Two arc magnets in a small motor's round housing must be held apart, each pressed against a stop on the far side. The part that does this sits in the 50° gap between their radial edges. Measured from the housing's inner floor, the magnets run from 2.8 to 20.8 mm, and a plastic brush carrier begins at 24.2 mm. The housing's bore radius is 16.05 mm and the rotor's radius is 11.5 mm. Two screw collars of 3.4 mm diameter stand on the floor at 13 mm radius, 30° either side of the gap's middle. The part must keep its push through motor heat and vibration, and go in from the open rear end. Yearly need: 50,000.

A U of 1 mm spring-steel wire pushes both edges at once and needs no fixing of its own. It is bent on a wire former.

Each leg's centre lies at 15.55 mm radius, so it touches both the housing and a magnet's edge. That sets the legs 12.2 mm apart between centres, joined by a half circle of 6.1 mm radius. This is the fitted shape; the free U is bent wider to give the push.

The round end rests on the floor. The straight legs are 17 mm long and bear on about 14 mm of each magnet. Overall length is 23.6 mm, which leaves 0.6 mm to the brush carrier. Lying close to the wall, the U passes outside the screw collars and well clear of the rotor.

The part in CadQuery (millimetres):

```python
"""Magnet spring. A U of wire that wedges the magnets against their stops and the can; it lies on the can's inner floor, and ends short of the brush base.

z = 0 is the centre of the bend, 6.6 mm above that floor when fitted; +z points toward the floor, and the legs run to -z, toward the open rear end.
"""

from math import asin, radians, sin
import cadquery as cq

CAN_R = 17.25
CAN_WALL = 1.2
CAN_BORE_R = CAN_R - CAN_WALL
MAGNET_SPAN = 130
SPRING_WIRE = 1
SPRING_LEG = 17
SPRING_ORBIT = CAN_BORE_R - SPRING_WIRE / 2
SPRING_ANGLE = radians(90 - MAGNET_SPAN / 2) - asin(SPRING_WIRE / 2 / SPRING_ORBIT)
SPRING_R = SPRING_ORBIT * sin(SPRING_ANGLE)


path = (
    cq.Workplane("XZ")
    .moveTo(SPRING_R, -SPRING_LEG)
    .lineTo(SPRING_R, 0)
    .threePointArc((0, SPRING_R), (-SPRING_R, 0))
    .lineTo(-SPRING_R, -SPRING_LEG)
)

spring = (
    cq.Workplane("XY", origin=(SPRING_R, 0, -SPRING_LEG))
    .circle(SPRING_WIRE / 2)
    .sweep(path)
)

result = spring
```
